Between the top of a wooden mast and the flat underside of a 100 × 60 mm solar panel, a toy car needs a small seat. The mast's centreline is the datum. Its slit tenon is 4.9 mm across and 2.9 mm long, with a 45° shoulder that seats at 5.4 mm diameter, and it must not touch the panel. Two adhesive pads, each 8 × 12 mm and centred 7.5 mm either side of the datum with their long sides parallel, hold the panel. Solder joints under the panel leave a clear radius of 20 mm. A thumb presses on the panel's middle with 20 N. The seat is fitted by hand, and 50,000 are needed a year.

The pads set the diameter. Their outer corners lie √(11.5² + 6²) = 13.0 mm from the centre, so a 28 mm disc supports them fully with 1 mm to spare and stays well inside the 20 mm radius.

The thickness is 3 mm. The 2.9 mm tenon then ends 0.1 mm below the upper face, and the panel rests only on its pads. Plywood resists splitting when the tenon springs outward in the hole.

The outline is laser-cut from sheet, which needs no dedicated cutter for a round part. The hole matters more: it must finish at 4.8 mm to grip the 4.9 mm tenon. It is therefore cut small, then drilled and reamed. A 90° countersink to 5.4 mm on the lower face seats the mast's shoulder, which carries the 20 N.

The part in build123d (millimetres):

```python
"""Panel disc, drawn upside down: z = 0 is the upper face, which takes the pads, and the mast enters at z = 3."""

from build123d import *

LEAD_IN = 0.3  # depth of the countersink, and its width all round
DISC_D, DISC_T = 28, 3  # pushed on the mast under the panel
MAST_HOLE = 4.8
UP = (Align.CENTER, Align.CENTER, Align.MIN)

with BuildPart() as disc:
    Cylinder(DISC_D / 2, DISC_T, align=UP)
    with Locations((0, 0, DISC_T)):
        CounterSinkHole(MAST_HOLE / 2, MAST_HOLE / 2 + LEAD_IN, counter_sink_angle=90)

result = disc.part
```
